In a robot joint, a small solenoid lifts a catch pin out of a turning brake star, and something must hold that solenoid above the star. Heights count from the plate below and radii from the motor shaft: the solenoid's M8 × 0.75 nose, 5 mm long, points down at radius 24, and its 10 mm body seats at height 21. A circuit board lies at height 22, the catch pin's collar reaches out to radius 27.3, and the housing wall stands at radius 41.9. From the plate, at radius 37, an M3 screw reaches up 7 mm, and two 2 mm pins, 4 mm to each side of it, stand 3 mm high. At a hard stop the nose is pushed sideways, round the shaft, with an estimated 245 N at height 20. Make 8,000 a year.

The shape is an angle: a leg outside the collar's path and a head that reaches in over the catch pin. One section serves its whole width, so it is an aluminium extrusion, sawn into 12 mm lengths and then drilled and slotted.

The leg is 6 mm thick, from radius 34 to 40, clear of both the collar and the wall. The push bends it across its 12 mm width. With the screw and pin holes taken off, that is 245 × 20 ÷ 124 mm³ = 40 MPa. The nose stands 13 mm inside the leg's middle, so the push also twists the leg, with a shear of about 245 × 13 ÷ 106 mm³ = 30 MPa. Together that is about √(40² + 3 × 30²) = 66 MPa, low for 6061-T6, which yields at 240 MPa or more. The head is 5 mm thick, to take the whole nose thread, and its top leaves 1 mm under the board.

One pin stands in a 2.02 mm reamed hole. The other has a slot 0.3 mm longer toward the first, so small errors in their spacing do not matter, yet the bracket cannot twist. The M3 thread is 8.5 mm deep, more than the screw reaches.

The part in build123d (millimetres):

```python
"""Large brake bracket. Pinned and screwed to the rear plate; it takes the upper share of the star's blow from the solenoid's nose. It lies along x here, and the plate's top, from which heights count, is at z = 13.5."""

import math
from build123d import *

SEAM = 1  # from a housing's end to the connection that turns under it
SPIGOT_PLAY = 0.025
FLANGE_HEIGHT = 2.2
SPIGOT, SPIGOT_WALL, SPIGOT_ROOM = 1.6, 1.5, 0.2  # centres the coned flange in the square one
CLAMP_SPLIT = 1.5
KEY_PIN_D = 2
KEY_PIN_L = 6
DOWEL_PLAY = 0.02
GEAR_SCREWS = 6
OUTPUT_SCREWS = 6
TUBE_STEP = 3
INNER_SEAL_WIDTH, INNER_SEAL_LEDGE = 3, 0.5  # between flexspline and motor shaft
SHAFT_STEP = 0.5
NOSE_FLAT = 0.4
TAIL_FLAT = 0.6
WINDING_GAP = 1
WAVE_GAP = 0.6  # fitted height of the bearing's wave washer, 1.5 free
STAR_THICK = 1
FRICTION_THICK = 0.8
BRAKE_FOOT_D = 3.5
STAR_GAP = 0.5
BRACKET_WIDTH, BRACKET_LEG, BRACKET_HEAD = 12, 6, 5  # holds the solenoid over the rear plate
BRACKET_PIN_Y = 4
BRACKET_THREAD = 8.5
BRACKET_SLOT = 0.3  # its second pin stands in a slot that points at the first, this much longer than wide
ENCODER_HUB, ENCODER_LIP, ENCODER_GAP = 3.6, 0.6, 0.4  # the output's ring: its height, the lip that stops on the tube, and its gap to the motor shaft
READER_HEIGHT = 1.63
READER_GAP = 1.25
BOARD_THICK = 1.6
BRAKE_ANGLE, CENTRE_PLUG_ANGLE, MOTOR_PLUG_ANGLE = 88, 136, 270  # from the side port
CENTRE_PLUG_R, SMALL_PLUG_X = 14, 11  # where the wires from the hollow shaft enter their plug; where the brake's and the slip ring's plugs stand
BUS_WAYS = 5
WIRE_BEND = 4.8
PIN_ROW = 0.3
UPRIGHT_PIN_ROW = 1.8  # a top-entry socket's pins, from its middle
SOLENOID_D = 10
SOLENOID_THREAD = 8
PITCH = {2: 0.4, 2.5: 0.45, 3: 0.5, 4: 0.7, 5: 0.8, 6: 1}
HEAD = {2.5: 4.5, 3: 5.5, 4: 7, 5: 8.5, 6: 10}
DRILL_POINT = 0.3  # height of a 118 degree point, in diameters


class Plugs:
    """A family of keyed wire-to-board connectors."""

    def __init__(self, name, pitch, ends, depth, socket, mated, laid, wall=0.6):
        self.name, self.pitch, self.ends, self.depth, self.socket, self.mated, self.laid, self.wall = name, pitch, ends, depth, socket, mated, laid, wall


NANO_FIT = Plugs("Molex Nano-Fit 8 A", 2.5, ends=1.7, depth=6.2, socket=9, mated=14.5, laid=17)
SH = Plugs("JST SH 1 A", 1, ends=1.5, depth=2.9, socket=4.3, mated=6.3, laid=6.3)


class Socket:
    """A side-entry socket on a board's top. end: the place of its plug's end, on the board, with x the way that the wires leave."""

    def __init__(self, name, family, ways, end):
        self.name, self.family, self.ways, self.end = name, family, ways, end
        self.place = end * Pos(-family.laid, 0, family.depth / 2) * Rot(0, 0, 180) * Rot(0, -90, 0)
        self.pins = end * Pos(PIN_ROW - family.laid, 0)


class UprightSocket:
    """A small top-entry socket on a board's top; its pins lie in a row along x."""

    def __init__(self, name, ways, y):
        self.name, self.family, self.ways = name, SH, ways
        self.place = Pos(SMALL_PLUG_X, y) * Rot(0, 0, 90)
        self.pins = self.place * Pos(-UPRIGHT_PIN_ROW, 0)


def toward_axis(r, angle):
    return Rot(0, 0, angle + 180) * Pos(-r, 0)


class Size:
    """One size of joint. Its z is the motor axis, with the output below and the cap above; the side port opens toward +x."""

    def __init__(self, **given):
        self.given = given
        self.__dict__.update(given)
        # A connection is a square-backed flange and a coned one, face to face in a V-clamp under the flat ring.
        # Its z counts from the mouth, where the flat ring ends on the coned flange's side
        self.neck_r = self.r - 0.5
        self.seat_r = self.r - 1.5
        self.disc_r = self.r - 4.5
        self.flange_r = self.seat_r - self.clamp_wall
        self.throat_r = self.flange_r - FLANGE_HEIGHT
        self.key_r = self.throat_r - KEY_PIN_D
        self.bore_r = self.key_r - KEY_PIN_D
        self.spigot_r = self.bore_r - SPIGOT_PLAY
        self.cup_r = self.bore_r - SPIGOT_WALL
        self.flange_back = self.groove - self.band
        self.face = self.flange_back + self.flange
        self.ledge = self.face - SPIGOT - SPIGOT_ROOM
        self.screw_r = self.seat_r - HEAD[self.ring_screw] / 2 - 0.55
        self.head_slot = HEAD[self.ring_screw] + 0.5
        self.ring_thread = self.ring_screw_length - self.lug - CLAMP_SPLIT + 0.8
        self.shoulder = self.port - self.band
        # the stack along the motor axis
        self.gear_face = self.gear_back - self.gear_length
        self.gear_front = self.gear_face + self.gear_screw
        self.roof = self.gear_face + self.output_thick
        self.web = self.gear_face - self.flange_web
        self.floor = self.gear_back + self.bulkhead
        self.front_bearing = self.gear_back + self.seal_width + 0.5
        self.stator_low = self.front_bearing + self.bearing_width + WINDING_GAP
        self.stator_high = self.stator_low + self.stator_length
        self.stack_low = self.stator_low + self.winding
        self.rear_bearing = self.stator_high + WINDING_GAP
        self.deck = self.rear_bearing + 1.5
        self.deck_r = self.boss_r + 3.6
        self.plate_top = self.deck + self.plate
        self.brake_spring = self.rear_bearing + self.bearing_width
        self.hub_top = self.brake_spring + WAVE_GAP + 1
        self.brake = self.hub_top + 0.4
        self.journal_top = self.brake - 0.7
        self.star = self.brake + FRICTION_THICK
        self.clip = self.star + STAR_THICK + FRICTION_THICK
        self.clip_top = self.clip + self.clip_thick
        self.board = self.plate_top + self.lower_standoff
        self.board_top = self.board + BOARD_THICK
        self.board_r = self.boss_r + 3.9
        self.encoders = self.board - self.sensor_room
        self.code_face = min(self.encoders, self.board - READER_HEIGHT - READER_GAP)
        self.cap_boss = self.plate_top + self.cap_standoff
        self.tube_low, self.tube_high = self.web + TUBE_STEP, self.encoders - ENCODER_LIP
        self.inner_seal = self.roof - INNER_SEAL_LEDGE - INNER_SEAL_WIDTH
        self.shaft_low, self.shaft_high = self.inner_seal + 0.5, self.encoders - ENCODER_HUB - ENCODER_GAP
        self.tube_bearing_low = self.shaft_high - self.tube_bearing_width
        self.shaft_bore_r = self.tube_bearing_r - 0.75
        self.generator_high = self.gear_back - 1
        self.generator_low = self.generator_high - self.generator
        self.nose_clip = self.generator_low - self.clip_thick
        self.seal_land_r = self.journal_r - SHAFT_STEP
        self.nose_r = self.seal_land_r - SHAFT_STEP
        self.nose_flat, self.tail_flat = self.nose_r - NOSE_FLAT, self.tail_r - TAIL_FLAT
        self.motor_set_screw, self.output_set_screw = self.clip_top + 1.7, self.tube_high - 1.5
        self.rotor_bore_r = self.journal_r + 1.25
        self.lead_r = self.stator_r - 2.5
        self.track_r = (self.output_ring_r + 0.5 + self.motor_ring_r) / 2
        self.star_r = self.pin_r - BRAKE_FOOT_D / 2 - STAR_GAP
        self.brake_pin = Rot(0, 0, BRAKE_ANGLE) * Pos(self.pin_r, 0)
        self.bracket_top, self.bracket_pin_depth = self.board - 1, KEY_PIN_L - self.plate + 0.5
        # the leads from the side port and the motor rise through notches in the board's edge, and bend inward to their plugs
        self.riser_r = self.boss_r + 0.5
        self.plug_r = self.riser_r - WIRE_BEND
        family = "Heavy" if self.plugs is NANO_FIT else "Light"
        # the side port's plug lies along a chord, so that it is pulled over the open board and not toward the wall
        self.port_socket = Socket(f"{family} side-entry", self.plugs, BUS_WAYS, Pos(*self.port_plug) * Rot(0, 0, 90))
        self.centre_socket = Socket(f"{family} side-entry", self.plugs, BUS_WAYS, toward_axis(CENTRE_PLUG_R, CENTRE_PLUG_ANGLE))
        self.brake_socket = UprightSocket("Brake", 2, self.pin_r - 2)
        self.motor_socket = Socket(f"{family} motor", self.motor_plugs, 3, Rot(0, 0, MOTOR_PLUG_ANGLE) * Pos(self.plug_r, 0))
        self.gear_angles = [(k + 0.5) * 360 / GEAR_SCREWS for k in range(GEAR_SCREWS)]
        self.output_angles = [k * 360 / OUTPUT_SCREWS for k in range(OUTPUT_SCREWS)]
        self.port_mouth = Pos(self.port, 0, 0) * Rot(0, 90, 0)
        self.output_mouth = Pos(0, 0, -self.out - SEAM)


LARGE = Size(name="Large", r=45, out=64.5, port=54.5, band=8.5, blend=6, rim=35, slope=14, top=52, crown=9, boss_r=37,
             pocket=20, clamp_wall=7.8, groove=2.5, flange=2, cone_tip=1.4, ring_screw=3, ring_screw_length=10, lug=3,
             gear=20, gear_r=41, gear_back=-29.5, gear_length=32, gear_screw=4, gear_screw_length=35, flexspline_r=25.5, generator=8,
             output_r=31, output_thick=14, output_screw=5, output_screw_length=12, output_circle_r=23, pilot_r=12, flange_web=5,
             bulkhead=7, seal_r=13.5, seal_width=4, land_r=8, bearing="6804", journal_r=10, bearing_r=16, bearing_width=7, race_r=11.9,
             stator_r=30, stator_length=25, winding=3.5, rotor_r=19, plate=3, pin_r=24, star_arms=6, star_root=7, tail_r=9, groove_r=8.5, nose_groove_r=8.5, clip_thick=1.2,
             tube_r=5, tube_bore_r=4.25, tube_bearing="6700", tube_bearing_r=7.5, tube_bearing_width=4,
             output_ring_r=12.5, motor_ring_r=17, sensor_room=3.2, lower_standoff=22, cap_standoff=32, loop_top=6, port_plug=(22, -6.5), plugs=NANO_FIT, motor_plugs=NANO_FIT)


def traced(points):
    """A profile's points (r, z) with its rounded corners (r, z, radius) worked out: (r, z, centre of the arc that ends there, or None)."""
    path = []
    for k, point in enumerate(points):
        if len(point) == 2:
            path.append((*point, None))
            continue
        corner = Vector(*point[:2])
        back, on = ((Vector(*points[k + way][:2]) - corner).normalized() for way in (-1, 1))
        half = math.radians(back.get_angle(on)) / 2
        start, end = (corner + way * (point[2] / math.tan(half)) for way in (back, on))
        centre = corner + (back + on).normalized() * (point[2] / math.sin(half))
        path += [(start.X, start.Y, None), (end.X, end.Y, (centre.X, centre.Y))]
    return path


def outline(points, plane=Plane.XZ):
    """A closed sketch through a profile's points."""
    path = traced(points)
    with BuildSketch(plane) as sketch:
        with BuildLine():
            for a, b in zip(path, path[1:] + path[:1]):
                start, end = Vector(*a[:2]), Vector(*b[:2])
                if b[2]:
                    centre = Vector(*b[2])
                    ThreePointArc(start, centre + ((start + end) / 2 - centre).normalized() * (start - centre).length, end)
                else:
                    Line(start, end)
        make_face()
    return sketch.sketch


def tool_shape(points):
    """What a drill, reamer or tap leaves, from its profile: the mouth is at the origin, and the hole goes toward -z."""
    with BuildPart() as hole:
        revolve(outline([(0, points[0][1]), *points] + ([] if points[-1][0] == 0 else [(0, points[-1][1])])), Axis.Z)
    return hole.part


def tap_drill(d):
    return d - PITCH[d]


def tapped_depth(d, thread):
    """How deep a blind tapped hole is drilled."""
    return thread + 3 * PITCH[d]


def tapped(d, thread):
    core, deep = tap_drill(d), tapped_depth(d, thread)
    return tool_shape([(d / 2, 0), (d / 2, -thread), (core / 2, -thread), (core / 2, -deep), (0, -deep - DRILL_POINT * core)])


def reamed(d, depth):
    return tool_shape([(d / 2, 0), (d / 2, -depth), (d / 2 - 0.1, -depth), (d / 2 - 0.1, -depth - 0.6), (0, -depth - 0.6 - DRILL_POINT * (d - 0.2))])


def through(d, depth):
    return tool_shape([(d / 2, 0), (d / 2, -depth)])


def cut(shape, places):
    """Takes a shape out of the part that is being built, at each place."""
    add([place * shape for place in places], mode=Mode.SUBTRACT)


def bracket_fixings(s, z, angle=BRAKE_ANGLE):
    """Seen from below: the place of the brake bracket's screw, and those of its two pins."""
    screw, *pins = (Rot(0, 0, angle) * Pos(s.boss_r, y, z) * Rot(180, 0, 0) for y in (0, -BRACKET_PIN_Y, BRACKET_PIN_Y))
    return screw, pins


def bracket_section(s):
    """(r, z) of the extrusion: its leg stands outside the star, and its head reaches in over the catch pin."""
    inner, outer, tip, under = s.boss_r - BRACKET_LEG / 2, s.boss_r + BRACKET_LEG / 2, s.pin_r - SOLENOID_D / 2, s.bracket_top - BRACKET_HEAD
    return [(inner, s.plate_top), (outer, s.plate_top), (outer, s.bracket_top), (tip, s.bracket_top), (tip, under), (inner - 0.6, under), (inner, under - 0.6)]


def bracket_slot(s):
    with BuildSketch(Plane.XY.offset(s.plate_top)) as slot:
        with Locations((s.boss_r, BRACKET_PIN_Y)):
            SlotCenterToCenter(BRACKET_SLOT, KEY_PIN_D + DOWEL_PLAY, rotation=90)
    return slot.sketch


s = LARGE

screw, pins = bracket_fixings(s, s.plate_top, 0)
with BuildPart() as part:
    extrude(outline(bracket_section(s)), amount=BRACKET_WIDTH / 2, both=True)
    cut(through(SOLENOID_THREAD, BRACKET_HEAD), [Pos(s.pin_r, 0, s.bracket_top)])
    cut(tapped(3, BRACKET_THREAD), [screw])
    cut(reamed(KEY_PIN_D + DOWEL_PLAY, s.bracket_pin_depth), pins[:1])
    extrude(bracket_slot(s), amount=s.bracket_pin_depth, mode=Mode.SUBTRACT)

result = part.part
```
